Background: a robot's vacuum gripper lifts caps and lids that have a hole in the middle. This part is the whole link between the gripper's fitting and the lid.

Requirements, with heights from the fitting's flat 16 mm shoulder:
- Push by hand over a stem of 8.5 to 9 mm diameter (0 to 4.5 mm) and a head of 10 to 11.5 mm that ends at 10 mm or less. Seal on the stem. Air passes through a central 4 mm passage.
- Grip a smooth, flat top at least 34 mm across with a central hole of 8 to 8.5 mm.
- Hold 20 N at 65% vacuum; the working load is 10 N.
- Take up 8 mm of height error and 8 degrees of slant, pressed on with at most 5 N.
- Keep the air way open when fully compressed.
- Stay within 33 mm free length and 45 mm diameter.
- Work from -20 to 150 °C.
- 20,000 a year.

Since the lid's hole would leak, a 9 mm dome plugs it and a 30 mm rim seals around it. The 622 mm² between the lip and an 8.5 mm hole gives 40 N at 65 kPa in theory. The dome has an upright foot, so it is still 8.8 mm across in the lip's plane and closes the hole before the lip lands.

Silicone of 50 Shore A stands the heat. Two 1.5 mm cones form one fold that gives the stroke and tilt, with four pips as a soft stop. Eight 2 mm ports feed the 2 mm deep dish. Grooves in the disc's back join them to the fitting when the disc is drawn right down.

The 8 mm bore grips the stem, and a 12 mm pocket behind it holds the head. The cup is compression moulded. The 30 mm chamber cannot release a solid core through that bore without 275% stretch, so the core comes out in pieces, over a 0.5 mm round on the bore's inner edge.

The part in build123d (millimetres):

```python
"""Suction cup."""

from math import asin, cos, radians, sin, sqrt, tan
from build123d import *

HEIGHT = 29            # neck's end to the dome's tip
NECK_D = 16
NECK_EDGE_R = 0.5
NECK_ROOT_R = 0.5
BORE_D = 8
BORE_L = 4.5           # the collar that grips the fitting's stem
BORE_EDGE_R = 0.5      # the collar's inner edge, over which the head of the mould's plug slides out
POCKET_D = 12          # room for the fitting's head behind the collar
FOLD_D = 35
FOLD_Z = 15.5
FOLD_R = 0.5
NECK_CONE = 35         # degrees from the fold's plane
DISC_CONE = 45
WALL = 1.5
WAIST_R = 0.5          # blend of the cone into the disc's back
INNER_R = 0.8          # blends inside the bellows
PIPS = 4               # a soft stop for the disc's back, met after 11 mm of stroke
PIP_R = 1.2
DISC_D = 30
DISC_T = 5             # at the rim
RIM_Z = 27
LIP_W = 0.3            # the flat in which the sealing lip ends
DISH = 2               # depth of the spherical face, on the axis
DOME_D = 9
CROWN_H = 2.5          # on an upright foot: 8.8 across in the lip's plane, so it plugs before the lip lands
DOME_FLANK_R = 1.5     # blend from the foot into the spherical crown
DOME_ROOT_R = 0.5
PORTS = 8
PORT_D = 2
PORT_CIRCLE_D = 15
GROOVE_W = 1.5
GROOVE_H = 1
GROOVE_R = 0.5
HUB_D = 7              # the recess where the grooves meet, over the fitting's passage
PAD_D = 2.4            # the grooves' outer ends, wider than the ports so that the mould's pins land on steel
BACK_Z = RIM_Z - DISC_T
DISH_R = ((DISC_D / 2 - LIP_W) ** 2 + DISH ** 2) / (2 * DISH)
DOME_FOOT_Z = RIM_Z - DISH + DISH_R - sqrt(DISH_R ** 2 - (DOME_D / 2) ** 2)
FLANK_X = DOME_D / 2 - DOME_FLANK_R                   # the flank's centre, off the axis
CROWN_RISE = CROWN_H - DOME_FLANK_R
DOME_CROWN_R = DOME_FLANK_R + (FLANK_X ** 2 + CROWN_RISE ** 2) / (2 * CROWN_RISE)


def bellows_corners(depth, neck_d):
    """Root, fold and waist (r, z) of the two cones, depth under the skin; the root lies on neck_d."""
    a, b = radians(NECK_CONE), radians(DISC_CONE)
    reach = (FOLD_R - depth) / sin(a + b)
    r = FOLD_D / 2 - FOLD_R + reach * (cos(a) + cos(b))
    z = FOLD_Z + reach * (sin(a) - sin(b))
    return (neck_d / 2, z - (r - neck_d / 2) * tan(a)), (r, z), (r - (BACK_Z - z) / tan(b), BACK_Z)


def corners(sketch, *points):
    """The sketch's vertices nearest to these points."""
    return [sketch.vertices().sort_by_distance(point)[0] for point in points]


def skin_section():
    """Half section of the outside: neck, cones, disc, sealing lip, dish and dome."""
    root, fold, waist = bellows_corners(0, NECK_D)
    neck_end, back, rim = (NECK_D / 2, 0), (DISC_D / 2, BACK_Z), (DISC_D / 2, RIM_Z)
    lip, dome_foot = (DISC_D / 2 - LIP_W, RIM_Z), (DOME_D / 2, DOME_FOOT_Z)
    flank, tip = (DOME_D / 2, HEIGHT - CROWN_H), (0, HEIGHT)
    lean = asin(FLANK_X / (DOME_CROWN_R - DOME_FLANK_R))
    shoulder = (DOME_CROWN_R * sin(lean), HEIGHT - DOME_CROWN_R * (1 - cos(lean)))
    with BuildSketch() as skin:
        with BuildLine():
            Polyline(tip, (0, 0), neck_end, root, fold, waist, back, rim, lip)
            RadiusArc(lip, dome_foot, DISH_R)
            Line(dome_foot, flank)
            RadiusArc(flank, shoulder, -DOME_FLANK_R)
            RadiusArc(shoulder, tip, -DOME_CROWN_R)
        make_face()
        fillet(corners(skin, neck_end), NECK_EDGE_R)
        fillet(corners(skin, root), NECK_ROOT_R)
        fillet(corners(skin, fold), FOLD_R)
        fillet(corners(skin, waist), WAIST_R)
        fillet(corners(skin, dome_foot), DOME_ROOT_R)
    return Plane.XZ * skin.sketch


def chamber_section():
    """Half section of the air way: the bore, and behind it the pocket and the room in the bellows."""
    root, fold, waist = bellows_corners(WALL, POCKET_D)
    step, pocket = (BORE_D / 2, BORE_L), (POCKET_D / 2, BORE_L)
    with BuildSketch() as chamber:
        with BuildLine():
            Polyline((0, 0), (BORE_D / 2, 0), step, pocket, root, fold, waist, (0, BACK_Z), close=True)
        make_face()
        fillet(corners(chamber, step), BORE_EDGE_R)
        fillet(corners(chamber, pocket, root, fold, waist), INNER_R)
    return Plane.XZ * chamber.sketch


def groove_outline():
    """The hub and a groove to each port, on the disc's back."""
    with BuildSketch() as grooves:
        Circle(HUB_D / 2)
        with PolarLocations(PORT_CIRCLE_D / 4, PORTS):
            Rectangle(PORT_CIRCLE_D / 2, GROOVE_W)
        fillet([v for v in grooves.vertices() if Vector(v).length < HUB_D / 2 + GROOVE_R], GROOVE_R)
        with PolarLocations(PORT_CIRCLE_D / 2, PORTS):
            Circle(PAD_D / 2)
    return Plane.XY.offset(BACK_Z) * grooves.sketch


with BuildPart() as cup:
    revolve(skin_section(), Axis.Z)
    revolve(chamber_section(), Axis.Z, mode=Mode.SUBTRACT)
    # Ports from the dish into the bellows
    with BuildSketch(Plane.XY.offset(RIM_Z)):
        with PolarLocations(PORT_CIRCLE_D / 2, PORTS):
            Circle(PORT_D / 2)
    extrude(amount=-DISC_T, mode=Mode.SUBTRACT)
    extrude(groove_outline(), GROOVE_H, mode=Mode.SUBTRACT)
    # Pips inside the neck's cone, each facing the land between two grooves
    pip_r, pip_z = bellows_corners(WALL, PORT_CIRCLE_D)[0]
    with Locations((0, 0, pip_z)), PolarLocations(pip_r, PIPS, start_angle=180 / PORTS):
        Sphere(PIP_R)

result = cup.part
```
